A floor robot of 1.0 kg runs into furniture at 0.19 m/s, and this half-round trim is what it hits with. It covers the front of a housing whose wall has a radius of 156.5 mm at z 8 (z from the floor) and leans in by 1°, up to a ledge at z 65.5; its outside must continue the housing's rear wall, radius 160 at z 8 with the same lean, up to z 70, and stop short of that wall's ends at x 14 (front at -x). The ledge has five slots, 12.6 wide between radii 151.1 and 153.5, at 100, 135, 180, 225 and 260°, each with a rib on its inner side that ends at z 52. A foam strip 17 high is stuck on the outside from z 27.5. We need 200,000 a year, fitted from above without tools.

The knock is small, 0.5 × 1.0 × 0.19² = 0.018 J, but it comes anywhere round the front. A 1.8 mm ABS wall alone would flex, so eight upright ribs stand 0.15 mm off the housing's wall and pass the blow straight into it.

Five tabs go down through the slots and hook under the ribs at z 52. Each bends about 0.8 mm over a length of 13.5 mm on its way in; at 1.55 mm thick that strains it by 3 × 1.55 × 0.8 / (2 × 13.5²) = 1%, which ABS stands. A heel behind each tab fills the slot, so the band cannot slide off its barbs.

It is injection moulded. The end faces are too steep for the mould's halves to shut on, so a slide forms them. Each of the five barbs needs a slide as well, drawn inward: the tab's inner face above it leans outward by 13.5 × tan 0.6° = 0.14 mm on its way down, so steel drawn upward would catch on the tab's root, and the barb itself blocks steel drawn downward. The ends lie near x 7, which leaves a gap of 7 to 8 mm.

The part in CadQuery (millimetres):

```python
"""Front band."""

from math import radians, tan
import cadquery as cq

DRAFT = 1
SKIN = 1.8  # wall of the shells
BODY_R, TOP_Z, UNDER_Z = 160, 70, 8
RIM_IN_R, RIM_ROUND, GROOVE_Z = 151.5, 1.4, 65.5
NOSE_R = 156.5  # the wall that stands back behind the front band
BAND_END_X = 6
BAND_LOW_Z = 5
TAB_ANGLES, TAB_WIDE, TAB_THICK, TAB_CATCH_Z, BARB = (100, 135, 180, 225, 260), 12, 1.4, 52, 0.5
BAND_RIB_ANGLES = (95, 118, 146, 169, 191, 214, 242, 265)
DECK_UNDER_Z = TOP_Z - SKIN


def lean(high, draft=DRAFT):
    return high * tan(radians(draft))


def turned(*corners):
    """A section of (r, z) corners revolved about z."""
    return cq.Workplane("XZ").polyline(corners).close().revolve(360, (0, 0, 0), (0, 1, 0))


def across(wide, *corners):
    """A section of (x, z) corners drawn along y, wide in all."""
    return cq.Workplane("XZ").polyline(corners).close().extrude(wide / 2, both=True)


def turn(solid, angle):
    return solid.rotate((0, 0, 0), (0, 0, 1), angle)


def wall_r(z, r=BODY_R):
    return r - lean(z - UNDER_Z)


def rim_section(low_z, inside_z):
    """The side wall and the raised rim, as a solid ring."""
    ring = turned((wall_r(low_z), low_z), (wall_r(TOP_Z), TOP_Z), (RIM_IN_R, TOP_Z),
                  (RIM_IN_R - lean(TOP_Z - inside_z, 2), inside_z), (RIM_IN_R, inside_z - 0.1), (RIM_IN_R, low_z))
    return ring.faces(">Z").edges().fillet(RIM_ROUND)


def rim_half(end_x, way):
    """All that lies behind (1) or before (-1) a gap, with the draft and the round edge of the rim's end."""
    half = across(4 * BODY_R, (end_x, 0), (end_x + way * lean(TOP_Z, 0.6), TOP_Z + 0.1),
                  (way * 2 * BODY_R, TOP_Z + 0.1), (way * 2 * BODY_R, 0))
    return half.faces(">Z").edges("<X" if way > 0 else ">X").fillet(RIM_ROUND)


def make_front_band():
    band = rim_section(BAND_LOW_Z, GROOVE_Z).intersect(rim_half(BAND_END_X + lean(TOP_Z), -1))
    inside_r = wall_r(BAND_LOW_Z) - SKIN
    band = band.cut(turned((0, BAND_LOW_Z), (inside_r, BAND_LOW_Z),
                           (inside_r - lean(GROOVE_Z - BAND_LOW_Z), GROOVE_Z), (0, GROOVE_Z)))

    channel = turned((RIM_IN_R + TAB_THICK, GROOVE_Z), (RIM_IN_R + SKIN, DECK_UNDER_Z),
                     (wall_r(DECK_UNDER_Z) - SKIN, DECK_UNDER_Z), (wall_r(GROOVE_Z) - SKIN, GROOVE_Z))
    channel_end_x = BAND_END_X - SKIN
    band = band.cut(channel.intersect(
        across(4 * BODY_R, (channel_end_x, GROOVE_Z), (channel_end_x - lean(TOP_Z - GROOVE_Z), TOP_Z),
               (-3 * BODY_R, TOP_Z), (-3 * BODY_R, GROOVE_Z))))

    # Ribs that bear on the wall behind, and snap tabs that hook under the top shell
    rib_top_z, rib_low_z = GROOVE_Z + 3, UNDER_Z + 4
    rib_low_y = 1 - lean(rib_top_z - rib_low_z, 0.5)
    rib = (
        cq.Workplane("YZ", origin=(RIM_IN_R, 0, 0))
        .polyline([(-1, rib_top_z), (1, rib_top_z), (rib_low_y, rib_low_z), (-rib_low_y, rib_low_z)])
        .close()
        .extrude(BODY_R + 2 - RIM_IN_R)
    )
    rib_ring = turned((NOSE_R + 0.15, UNDER_Z), (BODY_R - 1, UNDER_Z), (wall_r(TOP_Z) - 1, TOP_Z - 1),
                      (wall_r(TOP_Z - 1, NOSE_R) + 0.15, TOP_Z - 1))
    for angle in BAND_RIB_ANGLES:
        band = band.union(turn(rib, angle).intersect(rib_ring))

    tab_x0, tab_x1 = RIM_IN_R - 0.3, RIM_IN_R + TAB_THICK - 0.15
    tab = (
        cq.Workplane("XY", origin=((tab_x0 + tab_x1) / 2, 0, GROOVE_Z))
        .rect(tab_x1 - tab_x0, TAB_WIDE)
        .extrude(TAB_CATCH_Z - 3 - GROOVE_Z, taper=0.6)
    )
    barb = across(TAB_WIDE - 2, (RIM_IN_R + 0.4, TAB_CATCH_Z), (RIM_IN_R - 0.7 - BARB, TAB_CATCH_Z),
                  (RIM_IN_R - 0.7 - BARB, TAB_CATCH_Z - 0.6), (RIM_IN_R + 0.4, TAB_CATCH_Z - 3))
    # A heel behind each tab fills its slot, so that the band can't slide off its barbs
    heel = across(2, (RIM_IN_R + 1, DECK_UNDER_Z + 0.2), (RIM_IN_R + 1.9, DECK_UNDER_Z + 0.2),
                  (RIM_IN_R + 1.85, GROOVE_Z - 1.2), (RIM_IN_R + 1, GROOVE_Z - 3))
    for angle in TAB_ANGLES:
        for piece in (tab, barb, heel):
            band = band.union(turn(piece, angle))
    return band


result = make_front_band()
```
